Please design a clip that grips one end cap of a midget fuse, 10.2 to 10.5 mm across, and passes 30 A. The fuse is pushed in and pulled out along its axis by hand: it must not drop out, and 35 N must free it.

Zero is the face of the copper post that the clip sits on.
- Post 7 mm across, with a 5 mm stud through the clip. A 7 mm rim is formed over the clip afterwards, and the fuse's end stops at 1.4.
- The clip stands in a round plastic pocket, 13.0 mm across at zero and 13.2 at 9.5.
- Four ribs, 1.4 mm wide and 90° apart, project into the pocket to 10.6 mm across and guide the fuse.

The holder lives outdoors at −35 to 90 °C. Order quantity is 200,000 a year.

Four ribs leave four gaps, so the clip is a cross with four fingers bent up from a 9 mm disc. A 5.1 mm hole fits the stud.

The fingers lean in by 5° to knees 9.6 mm apart, then flare to about 10.9 mm at the tips to let the cap in. A 10.4 mm cap bends each finger by 0.4 mm, with an estimated 15 N. At friction of 0.17 to 0.43, pulling it out takes 10 to 26 N, or up to 29 N with the largest cap.

Each finger tapers from 4.4 to 2.4 mm, which spreads the bending along it. The largest cap gives 17 N × 8 mm / (4.4 × 0.6² / 6) ≈ 515 MPa at the root. Mill-hardened beryllium copper yields at about 750 MPa and conducts well enough; soft copper would stay open.

It is stamped from 0.6 mm strip in a progressive die. The inside bends are 1.2 mm, twice the thickness, because hardened strip cracks in tight bends.

The model, in CadQuery:

```python
"""Fuse clip. A basket of tapered fingers that lean in to grip a ferrule of 10.2 to 10.5 and flare to let it in."""

from math import cos, radians, sin
import cadquery as cq

POST_D = 7  # the copper post that the clip sits on
STUD_D = 5
FINGERS, FINGER_W, CLIP_T, CLIP_R = 4, 4.4, 0.6, 1.2
CLIP_D, CLIP_HOLE = 9, STUD_D + 0.1
GRIP_D = 9.6  # between the knees at rest; a ferrule bends each finger 0.4, with about 15 N
FINGER_L, FINGER_LEAN = 6.3, 5
TIP_W, TIP_L, TIP_ANGLE, TIP_R = 2.4, 0.65, 38, 0.6
FINGER_ANGLE, BEND_R, LEAN = 90 + FINGER_LEAN, CLIP_R + CLIP_T / 2, radians(FINGER_LEAN)
FINGER_ROOT = (GRIP_D + CLIP_T) / 2 + FINGER_L * sin(LEAN) + BEND_R * (1 - 2 * cos(LEAN))


def polar(start, length, angle):
    """The point at a distance and an angle from start."""
    return (start[0] + length * cos(radians(angle)), start[1] + length * sin(radians(angle)))


OUTER_R = CLIP_R + CLIP_T
root_centre = (FINGER_ROOT, CLIP_T / 2 + BEND_R)
leaf_start = polar(root_centre, BEND_R, FINGER_LEAN)
leaf_end = polar(leaf_start, FINGER_L, FINGER_ANGLE)
knee_centre = polar(leaf_end, BEND_R, FINGER_LEAN)
knee_start = 180 + FINGER_LEAN
knee_end = knee_start - TIP_ANGLE
knee_mid = (knee_start + knee_end) / 2
root_mid = (FINGER_LEAN - 90) / 2
tip_inner = polar(knee_centre, CLIP_R, knee_end)
tip_outer = polar(knee_centre, OUTER_R, knee_end)

root = (
    cq.Workplane("XZ")
    .moveTo(POST_D / 2, 0)
    .lineTo(FINGER_ROOT, 0)
    .threePointArc(polar(root_centre, OUTER_R, root_mid), polar(root_centre, OUTER_R, FINGER_LEAN))
    .lineTo(*polar(root_centre, CLIP_R, FINGER_LEAN))
    .threePointArc(polar(root_centre, CLIP_R, root_mid), (FINGER_ROOT, CLIP_T))
    .lineTo(POST_D / 2, CLIP_T)
    .close()
    .extrude(FINGER_W / 2, both=True)
)
leaf = (
    cq.Workplane(
        cq.Plane(
            origin=(leaf_start[0], 0, leaf_start[1]),
            xDir=(0, 1, 0),
            normal=(-sin(LEAN), 0, cos(LEAN)),
        )
    )
    .rect(FINGER_W, CLIP_T)
    .workplane(offset=FINGER_L)
    .rect(TIP_W, CLIP_T)
    .loft(ruled=True)
)
tip = (
    cq.Workplane("XZ")
    .moveTo(*polar(knee_centre, CLIP_R, knee_start))
    .threePointArc(polar(knee_centre, CLIP_R, knee_mid), tip_inner)
    .lineTo(*polar(tip_inner, TIP_L, FINGER_ANGLE - TIP_ANGLE))
    .lineTo(*polar(tip_outer, TIP_L, FINGER_ANGLE - TIP_ANGLE))
    .lineTo(*tip_outer)
    .threePointArc(polar(knee_centre, OUTER_R, knee_mid), polar(knee_centre, OUTER_R, knee_start))
    .close()
    .extrude(TIP_W / 2, both=True)
    .faces(">Z")
    .edges("not |Y")
    .fillet(TIP_R)
)
finger = root.union(leaf).union(tip)

clip = cq.Workplane("XY").circle(CLIP_D / 2).circle(CLIP_HOLE / 2).extrude(CLIP_T)
for i in range(FINGERS):
    clip = clip.union(finger.rotate((0, 0, 0), (0, 0, 1), (180 + 360 * i) / FINGERS))

result = clip
```
